Under a camera drone, a flat carriage carries the gimbal on rubber mounts and rides on two rails.

Datum: the gimbal's vertical axis, with x across the aircraft.
- Four rubber mounts, 15 mm across with M4 threads, stand on top at x ±47, y ±36 mm.
- The gimbal's motor, 76 mm across, hangs down through the carriage and must not touch it when the rubber gives.
- Rail clamps at x ±77.5 mm are 40 mm long and start 66.5 mm from the datum. Each has two M3 threads from below at x ±70.5, y ±13 mm, and a hand screw of M4 at x ±88, y 0.
- Each tightened clamp resists tipping round its rail with up to 2.4 N m.
- Load: 200 N down, shared by the four mounts.
- Light; outdoors, dry. 60 a year.

Everything here lies in one plane, so a routed sheet is enough: phenolic laminate, 3 mm thick, cut and drilled in one set-up.

The middle is 122 x 96 mm, which leaves 4.5 mm or more round each mount. An 83 mm hole gives the motor 3.5 mm all round. Two wings, 38 mm wide, reach out to x ±95 mm and lie under the clamps. All corners have a 6 mm radius.

The clamps' 2.4 N m, less 100 N x 11 mm, leaves 1.3 N m in the wings at the clamps' inner edges. On 57 mm³ that is 23 MPa, against about 100 MPa for the laminate.

In front of and behind the motor's hole only 6.5 mm of plate remains, 19.5 mm³ in all. The load's 100 N x 30.5 mm = 3.05 N m, less the clamps' 2.4 N m, leaves 0.65 N m there, or 33 MPa. With loose clamps these strips would carry all of it, at 156 MPa, and break, so both hand screws must be tight before flight.

The holes are 4.5 mm for M4 and 3.4 mm for M3.

The part in CadQuery (millimetres):

```python
"""Carriage plate."""

import cadquery as cq

CLEAR = {2: 2.4, 2.5: 2.9, 3: 3.4, 4: 4.5, 5: 5.5, 6.35: 6.8, 8: 8.6, 12: 12.5}
PLATE = 3
RAIL_X = 77.5
RAIL_CLAMP_L = 40
RAIL_PINCH = 10.5
RAIL_BOLTS = [(-7, 13), (-7, -13)]
ISOLATOR_AT = (47, 36)
DRIVE_D = 76


def both(points):
    return [(side * x, y) for x, y in points for side in (1, -1)]


def quarters(points):
    return both([(x, end * y) for x, y in points for end in (1, -1)])


def symmetric(half):
    return half + [(-x, y) for x, y in reversed(half)]


x, y = ISOLATOR_AT
wing = [(x + 14, -y - 12), (x + 14, -RAIL_CLAMP_L / 2 + 1), (RAIL_X + RAIL_PINCH + 7, -RAIL_CLAMP_L / 2 + 1)]
plate = (
    cq.Workplane("XY")
    .polyline(symmetric(wing + [(u, -v) for u, v in reversed(wing)]))
    .close()
    .extrude(PLATE)
    .edges("|Z")
    .fillet(6)
    .faces(">Z")
    .workplane(origin=(0, 0, 0))
    .hole(DRIVE_D + 7)
    .pushPoints(quarters([ISOLATOR_AT]) + both([(RAIL_X + RAIL_PINCH, 0)]))
    .hole(CLEAR[4])
    .pushPoints(both([(RAIL_X + u, v) for u, v in RAIL_BOLTS]))
    .hole(CLEAR[3])
)

result = plate
```
